Each handheld laser welding head has two lenses of 20 mm diameter, and one design of ring should hold both. That makes 3,000 rings a year.

Each lens lies on a seat in its holder, with a PTFE washer on its curved side: 17 mm bore, 20 mm outside, 0.5 mm thick. Take the washer's free face as datum. From there, at least 3.8 mm of M21 × 0.5 internal thread remains in either holder, and the ring must not stand out beyond it. One holder is anodised aluminium, the other stainless steel.

The middle of one lens bulges 0.9 mm past the datum. The beam needs 14 mm clear. The ring is tightened from its free side with a flat spanner, by light hand force, and comes out again when a lens is replaced. The threads run dry, since oil vapour would fog the glass.

The holders leave 3.8 mm of thread, so the ring is 3 mm long. That gives up to six turns of the 0.5 mm pitch and keeps it below the holder's end.

It is turned from 6061-T6 and then slotted. Anodising keeps bare aluminium from rubbing on the holders' threads, which run without oil.

The 17 mm bore matches the washer, so the ring backs the washer over its full 1.5 mm width and loads the lens evenly. It also clears the 14 mm for the beam and the bulge of the thicker lens. The wall is 2 mm all round, thread included.

Both ends taper to 20.3 mm over 0.35 mm. The fine thread then starts without crossing. One slot, 1.5 mm wide and 0.8 mm deep, runs across the free face for the spanner. It leaves 2.2 mm of the length uncut.

CAD program (CadQuery, mm):

```python
"""Lock ring."""

import cadquery as cq

RING_T = 3
RING_BORE = 17
RING_THREAD = (21, 0.5)

# (x, diameter), from front to back
outside = [(0, 20.3), (0.35, RING_THREAD[0]), (RING_T - 0.35, RING_THREAD[0]), (RING_T, 20.3)]
inside = [(0, RING_BORE), (RING_T, RING_BORE)]

ring = (
    cq.Workplane("XY")
    .polyline([(x, d / 2) for x, d in outside + inside[::-1]])
    .close()
    .revolve(360, (0, 0, 0), (1, 0, 0))
)

spanner_slot = cq.Workplane("YZ", origin=(RING_T - 0.8, 0, 0)).rect(26, 1.5).extrude(0.8)

result = ring.cut(spanner_slot)
```
